It carries a ball nut's thrust up into the carriage of a linear slide. 800 a year are needed.

Datum: the nut flange's seating plane on the screw's axis; x runs along the nut's body, z up.

- Nut: body 40 in diameter and 41 long. Flange 62, cut to 48 in height, with six 6.6 holes on a 51 circle at 0, 45, 135, 180, 225 and 315° from horizontal.
- The nut must be free to centre itself by 0.2 in any direction before it is clamped.
- Carriage: flat face at z 29; M6 screws come down at x 7 and 35, y ±26. It has a 6 mm hole and a slot for pins at x 21, y ±26.
- Channel: walls y ±44, floor z −30. From z −1.4 up, the guide blocks and then the carriage's own walls stand closer, at y ±33. A fixed part reaches x 44 at the end of travel.
- A grease fitting of 5.8 radius stands at x −5, z 24 to 28.5.
- Thrust up to 9,000 N, when a runaway carriage is stopped, both ways.

Thrust enters at the flange and leaves through the top face, so these two must be square to each other. The housing is milled from 6061-T6, with bore, flange seat and top cut in one set-up.

The bore is 40.4, which gives the nut its 0.2 mm all round. The nut is held by its flange alone, with six M6 threads 17 deep.

Four M6 screws clamp the top. Two pressed 6 mm pins would carry the whole thrust if friction gave nothing: 9,000 / (2 x 28.3) = 159 MPa in shear.

At 42 long the housing covers the nut's body and stops 2 mm short of the fixed part. It is 64 wide, for the screws beside the bore, which leaves 1 mm to the guide blocks and the carriage's walls on each side. Below, 4.8 mm of wall is enough, and the lower corners are rounded about the bore.

The fitting's corners would reach 0.8 mm into the seat face, so a scallop 1.5 deep makes room there.

CAD program (CadQuery, mm):

```python
"""Nut housing. The nut's flange seats on x = 0"""

import math
import cadquery as cq

AXIS_Z = 42  # the ball screw
PITCH = {3: 0.5, 4: 0.7, 5: 0.8, 6: 1, 8: 1.25}
CORE = {3: 2.5, 4: 3.3, 5: 4.2, 6: 5, 8: 6.8}
DRILL_PAST = 3  # pitches of core hole under a blind thread
LEAD_IN = 0.5  # chamfer of bores, spigots and dowel holes
EDGE = 0.3  # broken edges and the mouths of threads
DOWEL_D = 6
DOWEL_TIGHT = DOWEL_D - 0.02  # reamed under size where a dowel is pressed in
TUNNEL_Z = 71
NUT_D = 40
NUT_PCD = 51
NUT_HOLES = [(NUT_PCD / 2 * math.cos(math.radians(a)), NUT_PCD / 2 * math.sin(math.radians(a))) for a in (0, 45, 135, 180, 225, 315)]  # y, z
HOUSING_L, HOUSING_R, HOUSING_LOW = 42, 32, 25
HOUSING_TOP = TUNNEL_Z - AXIS_Z
HOUSING_BORE = NUT_D + 0.4  # with room for the nut to centre itself on the screw
HOUSING_ROW_Y, HOUSING_PITCH = 26, 28
HOUSING_SCREWS = [((HOUSING_L + a * HOUSING_PITCH) / 2, b * HOUSING_ROW_Y) for b in (-1, 1) for a in (-1, 1)]
HOUSING_DOWELS = [(HOUSING_L / 2, b * HOUSING_ROW_Y) for b in (-1, 1)]
HOUSING_THREAD, HOUSING_DOWEL_DEEP, NUT_THREAD = 14, 9, 17
SCALLOP_D, SCALLOP_Z, SCALLOP_DEEP = 20, 33, 1.5  # in the nut housing's face, from the screw's axis: room for the sleeve's corners


def tapped(face, points, d, depth):
    """A blind thread with its chamfer and the core hole under it."""
    return (
        face.pushPoints(points)
        .cskHole(d, d + 2 * EDGE, 90, depth=depth)
        .pushPoints(points)
        .hole(CORE[d], depth + DRILL_PAST * PITCH[d])
    )


# Square on top; its lower corners are rounded about the bore.
housing = (
    cq.Workplane("YZ", origin=(0, 0, -HOUSING_LOW))
    .box(2 * HOUSING_R, HOUSING_LOW + HOUSING_TOP, HOUSING_L, centered=(True, False, False))
    .faces("<X")
    .workplane(origin=(0, 0, 0))
    .hole(HOUSING_BORE)
    .edges("%CIRCLE")
    .chamfer(LEAD_IN)
    .edges("|X and <Z")
    .fillet(20)
    .edges("|X and >Z")
    .fillet(1)
)

# scallop beside the grease sleeve
scallop = cq.Workplane("YZ").center(0, SCALLOP_Z).circle(SCALLOP_D / 2).extrude(SCALLOP_DEEP)
housing = housing.cut(scallop)

housing = tapped(housing.faces("<X").workplane(origin=(0, 0, 0)), NUT_HOLES, 6, NUT_THREAD)
housing = tapped(housing.faces(">Z").workplane(origin=(0, 0, 0)), HOUSING_SCREWS, 6, HOUSING_THREAD)
housing = (
    housing.faces(">Z")
    .workplane(origin=(0, 0, 0))
    .pushPoints(HOUSING_DOWELS)
    .cskHole(DOWEL_TIGHT, DOWEL_TIGHT + 2 * LEAD_IN, 90, depth=HOUSING_DOWEL_DEEP + 1)
)

result = housing
```
